- Rear wall of a loose hood that drops over a glass tank and hides the lamp on its roof.
- Datum: z = 0 on the glass roof, x = 0 at the tank's middle.
- The tank's rear glass is 8 mm inside this wall's outer face. The hood needs 2 mm of play, and should find its place when set down a few millimetres off.
- Side walls: 6 mm thick, outer faces at x = ±258, square ends 3 mm inside this wall's outer face.
- A top strip 6 mm thick lies at z = 26.5 to 32.5, its rear edge 3 mm inside the outer face.
- All walls run from z = −44.5 to 32.5.
- Leads up to 10 mm thick leave along the roof at x = 185. The hood must lift straight off with them in place.
- Damp air. 1,000 a year.

The hood has to come off without unplugging anything, so the way out for the leads must be open below. A notch 14 mm wide runs up from the lower edge at x = 185 and ends in a full round 14 mm above the roof. A closed hole would trap the leads.

The wall is 6 mm faced moisture-resistant MDF, 516 x 77 mm, which leaves the 2 mm of play to the glass. Rebates 3 mm deep and 6 mm wide along the top and at both ends take the top strip and the side walls. They locate the corners for gluing, and only a 3 mm lip shows from outside.

Inside, the lower 12 mm is bevelled from 6 down to 3 mm. With the play, that catches the glass from 5 mm off and leads the hood home. Saw and router do all of it, and varnish seals the cut edges.

CAD program (OpenSCAD, mm):

```openscad
// Rear skirt, lying on its outer face: x as in the brief, y up from the lower edge (the brief's z = -44.5), z inward.

$fn = 96;

GLASS = 4;
TANK_W = 500;
SEAM = 1;  // silicone bond line between the panes
BASE_Z = 2;  // gap between the table and the wooden trim round the tank's foot
HEIGHT = BASE_Z + 400;
BASE_H = 38;
VENT_H = 29;
RAIL_H = 30;
VENT_Z = BASE_Z + BASE_H;
RAIL_Z = VENT_Z + VENT_H;
SILL_Z = RAIL_Z + RAIL_H;
LOWER_H = 7;
UPPER_H = 13.5;  // height of the upper track of the tank's sliding doors
JAMB_L = 215;
HEAD_Z = SILL_Z + LOWER_H + JAMB_L;  // underside of the upper track
LINTEL_Z = HEAD_Z + UPPER_H;
RIM_Z = LINTEL_Z + RAIL_H;  // top edge of the tank's glass walls, inside the hood
BOARD = 6;
HOOD_H = 77;
HOOD_PLAY = 2;
LIP = 3;  // left by the rebates for the corners and the top
BEVEL_H = 12;  // the skirts thin to the lip at their lower edge, and lead the hood over the glass
HOOD_W = TANK_W + 2 * (HOOD_PLAY + BOARD);
HOOD_Z = HEIGHT - HOOD_H;
ROOF_Z = RIM_Z + SEAM;
REST_Z = ROOF_Z + GLASS;
PORT_X = 185;
NOTCH_W = 14;  // leads leave by a notch in the rear skirt, open below so that the hood lifts off them
NOTCH_H = REST_Z + NOTCH_W - HOOD_Z;
eps = 0.01;

// A flat rectangle with its origin in the middle of one edge.
module panel(length, width, thickness) {
    translate([-length / 2, 0, 0])
        cube([length, width, thickness]);
}

// A hood wall lying on its face, rebated along its top and beyond the land at each end, bevelled below.
module skirt(length, land) {
    panel(length, HOOD_H, LIP);
    rotate([90, 0, 90])
        linear_extrude(land, center = true)
            polygon([
                [0, 0],
                [HOOD_H - BOARD, 0],
                [HOOD_H - BOARD, BOARD],
                [BEVEL_H, BOARD],
                [0, LIP]
            ]);
}

module make_long_skirt() {
    skirt(HOOD_W, HOOD_W - 2 * BOARD);
}

module notch() {
    translate([PORT_X, 0, -eps])
        linear_extrude(BOARD + 2 * eps)
            hull()
                for (side = [-1, 1])
                    translate([0, side * (NOTCH_H - NOTCH_W / 2)])
                        circle(d = NOTCH_W);
}

difference() {
    make_long_skirt();
    notch();
}
```
